Inside a robot's forearm, two strands of roller chain run more than a metre and could slap against the channel's walls. Design the block that steadies them; each arm has two, so 600 a year.

Datum: the face of a 24 mm boss on the channel's centreline, with an M5 thread. Measure away from that face.
- The channel is 74 mm wide.
- The strands run 28.5 mm either side of the centreline. Each is 11.8 mm high across the channel, and lies from 1.8 to 16.3 mm off the boss face.
- A sheet cover closes the channel at 27 mm.

The chain moves less than 100 mm each way, slowly, at 300 N tension. It is greased. The forearm hangs over molten aluminium and gets hot, so the block mustn't melt or seize the chain. It goes in after the chain.

The block has to go over a chain that is already in place, so both grooves are open toward the boss face, and one M5 screw from the cover's side holds it. Its head is sunk 8 mm.

Phenolic laminate slides well enough on greased chain and chars before it melts, where acetal or nylon would soften. At 600 a year it is milled from plate, sides and grooves in one set-up, so the spacing comes out right.

The block is 73.8 mm wide: the channel's walls stop it from turning on its single screw. It is 25 mm thick, 2 mm short of the cover. The grooves are 12.4 mm wide, 0.3 mm clear on each side of the plates, and 19 mm deep, so the chain never touches the bottom. Over the last 6 mm at each end they flare by 1 mm, to keep plate edges from catching. The length is 40 mm, about three chain pitches.

The part in build123d (millimetres):

```python
"""Chain guide.

X runs along the channel and Y across it. The boss face is at Z = 81, and the brief's distances from it run toward lower Z, to the cover at Z = 54.
"""

import math
from functools import cache
from typing import NamedTuple
from build123d import *

PITCH = {3: 0.5, 4: 0.7, 5: 0.8, 6: 1, 8: 1.25, 10: 1.5, 12: 1.75, 16: 2}
UP = (0, 0, 1)


class Holes(NamedTuple):
    """Like holes: their mouths, the way into the metal, diameter and depth (of the thread, if tapped), and a counterbore."""

    name: str
    at: list
    way: tuple
    d: float
    depth: float
    tap: bool = False
    through: bool = False
    sink: tuple = (0, 0)
    pitch: float = 0
    drill_to: float = 0

    @property
    def lead(self):
        return self.pitch or PITCH[self.d]

    @property
    def drilled(self):
        """Depth of the full diameter of the drill."""
        return self.drill_to or self.depth + (3 * self.lead if self.tap and not self.through else 0)


CLEAR_5 = 5.5
CHAIN_PITCH = 12.7
CHAIN_H = 11.8
TEETH = 14
PITCH_R = CHAIN_PITCH / 2 / math.sin(math.pi / TEETH)
CHANNEL_W = 74
GUIDE_L = 40
GUIDE_BACK = 56
GUIDE_FLOOR = 62
GUIDE_SEAT = 81
GUIDE_W, GROOVE_W, GROOVE_FLARE = CHANNEL_W - 0.2, CHAIN_H + 0.6, (6, 1)
GUIDE_HOLE = Holes("screw", [(0, 0, GUIDE_BACK)], UP, CLEAR_5, GUIDE_SEAT - GUIDE_BACK, through=True, sink=(9.5, 8))


def drill(*sets):
    for holes in sets:
        steps = [holes.sink] * bool(holes.sink[0]) + [(holes.d, holes.depth)]
        if holes.drilled > holes.depth:
            steps.append((holes.d - holes.lead, holes.drilled))
        for d, depth in steps:
            with Locations(*[Location(Plane(p, z_dir=holes.way)) for p in holes.at]):
                Cylinder(d / 2, depth, align=(Align.CENTER, Align.CENTER, Align.MIN), mode=Mode.SUBTRACT)


def rounded(x0, y0, x1, y1, r):
    with BuildSketch() as sketch:
        with Locations(((x0 + x1) / 2, (y0 + y1) / 2)):
            RectangleRounded(x1 - x0, y1 - y0, r) if r else Rectangle(x1 - x0, y1 - y0)
    return sketch.sketch


def polygon(points):
    with BuildSketch() as sketch:
        Polygon(*points, align=None)
    return sketch.sketch


def layer(outline, z0, z1, mode=Mode.ADD, plane=Plane.XY):
    """The outline, extruded from z0 to z1."""
    extrude(plane.offset(z0) * outline, z1 - z0, dir=plane.z_dir, mode=mode)


def guide_outline():
    return rounded(-GUIDE_L / 2, -GUIDE_W / 2, GUIDE_L / 2, GUIDE_W / 2, 0)


def groove_wall(y, side):
    """A wall of the groove at y, flared at both ends for the chain's plates."""
    half, (run, flare), wall = GUIDE_L / 2, GROOVE_FLARE, y + side * GROOVE_W / 2
    return [(-half, wall + side * flare), (run - half, wall), (half - run, wall), (half, wall + side * flare)][::side]


@cache
def make_chain_guide():
    with BuildPart() as guide:
        layer(guide_outline(), GUIDE_BACK, GUIDE_SEAT)
        for y in (-PITCH_R, PITCH_R):
            layer(polygon(groove_wall(y, 1) + groove_wall(y, -1)), GUIDE_FLOOR, GUIDE_SEAT, Mode.SUBTRACT)
        drill(GUIDE_HOLE)
    return guide.part


result = make_chain_guide()
```
